This pinion takes a servo motor's torque into the shoulder reducer of a robot arm, at a ratio of 3 to 1. Measured from the motor's flange face, the shaft is 19 mm thick and 40 mm long, with a 6 mm key from 14 to 34 mm whose top stands 12 mm off the axis, and an M5 thread in its end; the motor's pilot fills the first 5 mm. Two 36-tooth wheels, module 1.5, 20° pressure angle, profile shift −0.3, stand on opposite sides at 36 mm centre distance, with their teeth between 63 and 71 mm; from 73 mm on, a 40 mm bore is free. The pinion runs in grease at up to 4,050 rpm, reverses often and carries 8.5 N m at peak. We need 1,000 a year.

Three to one against 36 teeth means 12 teeth. Cut plain, so few would be undercut. A shift of 1 − 12/17.1 = 0.3 just avoids this, and it cancels the wheels' −0.3, so the centre distance stays 36 mm.

Each mesh carries 8.5/0.009/2 = 470 N and reverses often, so the gear is 16MnCr5: turned, hobbed and case hardened. The teeth are 10 mm wide and overlap the wheels by 1 mm at each end. Behind them the neck is 15 mm thick, just under the root circle, so the hob runs out freely.

The 32 mm hub starts at 6 mm, clear of the motor's pilot. A groove 26 mm across at the bore's floor lets the slotting tool and the grinding wheel run out, and leaves 3 mm of wall. One M5 screw through the middle draws the gear onto the shaft's end.

The part in CadQuery (millimetres):

```python
"""Shoulder gear."""

import math
import cadquery as cq


class Cycloid:
    """A two-stage cycloidal reducer. Heights count from its output face toward the motor."""

    def __init__(self, bore, gears, module, teeth):
        self.bore = bore
        self.gears = gears
        self.module = module
        self.teeth = teeth


class Servo:
    """An AC servo motor. Its flange face is z = 0 and its shaft points along z."""

    def __init__(self, shaft, key):
        self.shaft = shaft
        self.key = key


def polar(r, degrees):
    a = math.radians(degrees)
    return r * math.cos(a), r * math.sin(a)


CLEAR = {3: 3.4, 4: 4.5, 5: 5.5, 6: 6.6, 8: 9, 10: 11, 12: 13.5, 14: 15.5, 16: 18}
LEAD = 0.5
BIG_RV = Cycloid(bore=40, gears=(64, 72), module=1.5, teeth=(12, 36))
GEAR_SHIFT = 0.3
BACKLASH = 0.04
KEYWAY_RELIEF = (3, 0.7)  # groove at the floor of an input gear's bore, in which slotting tool and grinding wheel run out: width, depth beyond the keyway
SERVO_850 = Servo(shaft=(19, 40), key=(6, 20))
ARM_Y = -100
SHOULDER_MOTOR_Y = 35


def input_gear(servo, rv, distance):
    """Blank of a reducer's input gear, from the motor's flange face; the neck lets the hob run out."""
    (d, length), teeth = servo.shaft, rv.teeth[0]
    tip, neck = rv.module * (teeth / 2 + 1 + GEAR_SHIFT), math.floor(rv.module * (teeth - 2.5 + 2 * GEAR_SHIFT)) / 2
    start, end, hub = distance - rv.gears[1] - 1, distance - rv.gears[0] + 1, d / 2 + 6.5
    _, reach, key_end = keyway(servo)
    relief = reach + KEYWAY_RELIEF[1]
    return [(d / 2, 6, LEAD), (hub, 6, LEAD), (hub, length + 5, 3), (neck, length + 5), (neck, start), (tip, start), (tip, end, LEAD), (CLEAR[5] / 2, end), (CLEAR[5] / 2, length),
            (relief, length), (relief, key_end), (d / 2, key_end)]


SHOULDER_DRIVE = (SERVO_850, BIG_RV, SHOULDER_MOTOR_Y - ARM_Y)


def chamfered(corners):
    """A turned profile's points, with its chamfers worked out."""
    points = []
    for before, corner, after in zip(corners[-1:] + corners, corners, corners[1:] + corners[:1]):
        for other in (before, after) if len(corner) > 2 else ():
            share = corner[2] / math.dist(corner[:2], other[:2])
            points.append(tuple(round(c + (o - c) * share, 4) for c, o in zip(corner[:2], other[:2])))
        if len(corner) == 2:
            points.append(corner)
    return points


def turned(corners):
    """A profile revolved about z."""
    return cq.Workplane("XZ").polyline(chamfered(corners)).close().revolve(360, (0, 0, 0), (0, 1, 0))


def half_tooth(module, teeth, shift, r):
    """Half the angle that a 20 degree involute tooth spans at radius r."""
    pressure = math.radians(20)
    local = math.acos(min(module * teeth / 2 * math.cos(pressure) / r, 1))
    return (math.pi / 2 + 2 * shift * math.tan(pressure) - BACKLASH / module) / teeth + math.tan(pressure) - pressure - math.tan(local) + local


def gear_outline(plane, module, teeth, shift):
    """Draws a spur gear's outline on a workplane, with a tooth on +x."""
    root, tip = module * (teeth / 2 - 1.25 + shift), module * (teeth / 2 + 1 + shift)
    start = max(root, module * teeth / 2 * math.cos(math.radians(20)))
    flank = [(r, half_tooth(module, teeth, shift, r)) for r in (start + (tip - start) * k / 4 for k in range(5))]
    foot = flank[0][1]

    def point(k, r, a):
        return polar(r, 360 * k / teeth + math.degrees(a))

    shape = plane.moveTo(*point(0, root, -foot))
    for k in range(teeth):
        if start > root:
            shape = shape.lineTo(*point(k, start, -foot))
        shape = (
            shape
            .spline([point(k, r, -a) for r, a in flank[1:]], includeCurrent=True)
            .threePointArc(point(k, tip, 0), point(k, tip, flank[-1][1]))
            .spline([point(k, r, a) for r, a in flank[-2::-1]], includeCurrent=True)
        )
        if start > root:
            shape = shape.lineTo(*point(k, root, foot))
        shape = shape.threePointArc(point(k, root, math.pi / teeth), point(k, root, 2 * math.pi / teeth - foot))
    return shape.close()


def keyway(servo):
    """DIN 6885 keyway in a hub: width, reach from the axis, and where it ends."""
    return servo.key[0], servo.shaft[0] / 2 + servo.key[0] / 2 - 0.2, servo.shaft[1] - KEYWAY_RELIEF[0]


def cut_input_gear(servo, rv, distance):
    width, reach, end = keyway(servo)
    blank = turned(input_gear(servo, rv, distance))
    ring = cq.Workplane("XY", origin=(0, 0, distance - rv.gears[1] - 1)).circle(rv.bore / 2)
    gaps = gear_outline(ring, rv.module, rv.teeth[0], GEAR_SHIFT).extrude(rv.gears[1] - rv.gears[0] + 2)
    key = cq.Workplane("XY").box(reach, width, end, centered=(False, True, False))
    return blank.cut(gaps).cut(key)


result = cut_input_gear(*SHOULDER_DRIVE)
```
